On a workshop lift, a U-shaped bail of 8 mm steel rod holds two safety bars out of action while the lift is lowered. The user pulls it back against the lifting frame, where something must catch it and keep it there.

- The frame's leg is steel plate, 45 mm wide and 6 mm thick. Its outer face is free and may be drilled and tapped.
- Datum: the leg's front edge. When parked, the rod lies crosswise against that edge, with its centre 4 mm ahead of it. With the leg upright, it leaves forward and about 10° downward.
- The bars' weight pulls the rod forward with 1.5 N; bumps must not free it, so hold at least 5 N.
- One hand must be able to push it in and pull it out, with no more than 15 N.
- It snaps in and out several times a day, in damp and oil.
- One per lift, 3,000 a year.

Something has to give way and spring back thousands of times, with only a few newtons. A bent wire does that in one piece, without a pivot or a separate spring. I take 1.4 mm stainless spring steel 301, which needs no plating in the damp.

The wire lies flat on the leg's outer face. Each end is bent into an open hook round an M5 screw, and the screws are 37 mm apart. From the upper screw the wire runs forward past the edge, turns back in a hairpin and returns above the rod. Two 50° bends in the returning strand form a step just ahead of the parked rod. Pushed in, the rod lifts the strand and drops in behind the step, which catches it 1.7 mm deep. I estimate a hold of 6 to 9 N, to be tested.

No bend is tighter than a 3.5 mm radius, two and a half wire diameters, so the wire doesn't crack in bending.

The model, in CadQuery:

```python
"""Bail clip. x runs up the leg, y back from its front edge, z out from its face.

The origin is the wire's centre at the end of the upper hook: 14 mm behind the leg's front edge,
25.5 mm above the parked rod's centre and 0.7 mm off the leg's face.
"""

import math

import cadquery as cq

CLIP_D = 1.4
CLIP_R = 3.5
CLIP = [5, (180, CLIP_R), 12.5, (80, CLIP_R), 39, (-180, 3.8), 9.6, (-50, CLIP_R), 1.7, (50, CLIP_R),
        13.9, (100, CLIP_R), 12.3, (-180, CLIP_R), 5]  # its step catches the bail 1.7 deep and holds it with 6 to 9 N


def centre_line(steps):
    """Straights and (angle, radius) bends in the xy plane, from the origin along +x."""
    line = cq.Workplane("XY")
    x, y, heading = 0.0, 0.0, 0.0
    for step in steps:
        if isinstance(step, tuple):
            angle, radius = math.radians(step[0]), math.copysign(step[1], step[0])
            cx, cy = x - radius * math.sin(heading), y + radius * math.cos(heading)
            middle = heading + angle / 2
            heading += angle
            x, y = cx + radius * math.sin(heading), cy - radius * math.cos(heading)
            line = line.threePointArc(
                (cx + radius * math.sin(middle), cy - radius * math.cos(middle)), (x, y)
            )
        else:
            x, y = x + step * math.cos(heading), y + step * math.sin(heading)
            line = line.lineTo(x, y)
    return line.wire()


path = centre_line(CLIP)
result = cq.Workplane("YZ").circle(CLIP_D / 2).sweep(path)
```
